Where one conveyor belt hands over to the next there is a gap that could draw in a finger or a cloth. The product lanes cross it in the middle; beside them it must be covered. That takes eight covers a packing line, 320 a year.

Datum: the middle of the gap, on the line's centre, at the height of the side frame's top edge. The belts run 1 mm below that height and reach 255 mm to each side; the gap between their crowns is 17 mm. The frame's edge is 8 mm thick, from 272 to 280, with M4 threads at 46 mm before and behind the gap. The outermost lane guide ends at 121.5, and a rib on it overhangs out to 147, from 27 mm above the datum.

Nothing can support the cover from below. It bears its own weight and now and then a careless hand. Products may be wet.

The cover can be held at one end only. It is a flat plate 5 mm thick, 110 x 160 mm, and stays well below the rib. It starts at 124 mm, just clear of the lane guide, and ends past the frame's edge.

It juts 148 mm inward from the frame. In acetal it sags about 0.14 mm under its own weight, which the 1 mm gap allows. A hand will press it onto the belt: less than 3 N at the free end is enough. Steel of this thickness would take about 210 N there, but someone who leans on it can exceed that, and then a hard edge scrapes the belt. So I choose a plastic that slides: acetal rubs on the running belt without hurting it and springs back. It doesn't mind water either.

I mill it from sheet, with 4 mm corners. Two M4 screws sit 92 mm apart on the middle of the frame's edge. The plate is symmetric about the gap, so the same piece fits both sides of the line.

The model, in build123d:

```python
"""Nip cover. Lies on the frame's edge, 1 mm over the belts, beside the lanes where two belts meet."""

from build123d import *

CLEARANCE = {3: 3.4, 4: 4.5, 5: 5.5, 6: 6.6, 8: 9, 10: 11, 12: 13.5, 16: 17.5, 20: 22}
HEAD = {3: 5.5, 4: 7, 5: 8.5, 6: 10, 8: 13, 10: 16, 12: 18, 16: 24, 20: 30}  # ISO 4762
FRAME_HALF = 280
FRAME_THICK = 8
DRUM_GAP = 190
LANE_EDGE = 120
UNDER = (Align.CENTER, Align.CENTER, Align.MAX)


def drilled(spots, d, depth):
    with Locations(*spots):
        Cylinder(d / 2, depth, align=UNDER, mode=Mode.SUBTRACT)


def cleared(spots, d, depth, sunk=0):
    """Clearance holes for screws of size d; sunk is the depth of their counterbores."""
    drilled(spots, CLEARANCE[d], depth)
    if sunk:
        drilled(spots, HEAD[d] + (2 if d > 6 else 1), sunk)


def outline(corners, plane=Plane.XY):
    """A face through corners (x, y) or (x, y, radius)."""
    with BuildSketch() as sketch:
        Polygon(*[c[:2] for c in corners], align=None)
        for x, y, radius in (c for c in corners if len(c) > 2):
            fillet(sketch.vertices().sort_by_distance((x, y, 0))[0], radius)
    face = sketch.faces()[0]
    return plane * (face if face.normal_at().Z > 0 else -face)


def oblong(x0, x1, y0, y1, radius):
    return [(x0, y0, radius), (x1, y0, radius), (x1, y1, radius), (x0, y1, radius)]


COVER, COVER_SCREWS = (110, 5), (-46, 46)


def cover_screws(both_sides, z=COVER[1]):
    return [Pos(x, side * (FRAME_HALF - FRAME_THICK / 2), z) for side in (1, -1)[: 1 + both_sides] for x in COVER_SCREWS]


whole = False

(length, thick), edge = COVER, FRAME_HALF + 4
with BuildPart() as part:
    extrude(outline(oblong(-DRUM_GAP / 2 if whole else -length / 2, length / 2, -edge if whole else LANE_EDGE + 4, edge, 4)), thick)
    cleared(cover_screws(whole), 4, thick)

result = part.part
```
